The power stage on a gripper's circuit board must shed its heat into the aluminium housing above it. From the board's face to the roof of a pocket in that housing is 38 mm. A soft thermal pad of 3 W/mK, 10 mm across and 2 mm thick, lies on the board and should end up squeezed to 1.5 mm. The pocket is 12 mm wide and 10 mm deep, and its roof has a reamed 5 mm hole, 4.5 mm deep, on the pad's axis. The motor's adapter passes 7.5 mm from that axis. Allow for 1 W of heat in a dry, closed space; the only force is the pad's. We want 1,500 a year of whatever bridges this gap.

The gap less the squeezed pad is 38 - 1.5 = 36.5 mm, and that is the post's length between its faces. This is the one dimension that matters, because it sets the pad's pressure.

I take bright 6061 bar, 10 mm across, to match the pad and leave 1 mm each side in the pocket. Its outside needs no machining: the bar is sawn and turned at both ends. Along the post the resistance is 0.0365 / (167 x 78.5e-6) = 2.8 K/W, so 1 W costs about 3 K. A thicker post would gain little, since the pad alone takes about 6 K.

At the top a spigot of 4.95 mm, 4 mm long, goes into the reamed hole with heat-conducting epoxy. It is 0.5 mm shorter than the hole, so the shoulder seats on the pocket's roof.

The part in build123d (millimetres):

```python
"""Heat post. Leads the heat of the motor's bridge from the board to the guide housing."""

from math import hypot
from build123d import *

EDGE = 0.5
LEAD = 0.3  # lead-in of small bores and shaft ends
GLUE = 0.05  # play of a bonded seat
POCKET_DEPTH = 10
STANDOFF_L = 28
POST_D, POST_SPIGOT_D, POST_SPIGOT = 10, 5, 4
PAD_SQUEEZED = 1.5
POST_L = STANDOFF_L + POCKET_DEPTH - PAD_SQUEEZED


def chamfered(corners):
    """The points (diameter, z) of a turned section with its chamfers."""
    points = []
    for before, (d, z, size), after in zip(corners[-1:] + corners, corners, corners[1:] + corners):
        for other in (before, after) if size else ():
            run = hypot((other[0] - d) / 2, other[1] - z)
            points.append((d + (other[0] - d) * size / run, z + (other[1] - z) * size / run))
        points += [] if size else [(d, z)]
    return points


POST_SECTION = [
    (0, 0, 0), (POST_D, 0, LEAD), (POST_D, POST_L, LEAD), (POST_SPIGOT_D - GLUE, POST_L, 0),
    (POST_SPIGOT_D - GLUE, POST_L + POST_SPIGOT, EDGE), (0, POST_L + POST_SPIGOT, 0)]


def section(corners):
    with BuildSketch(Plane.XZ) as sketch:
        Polygon(*[(d / 2, z) for d, z in chamfered(corners)], align=None)
    return sketch.sketch


with BuildPart() as post:
    revolve(section(POST_SECTION))

result = post.part
```
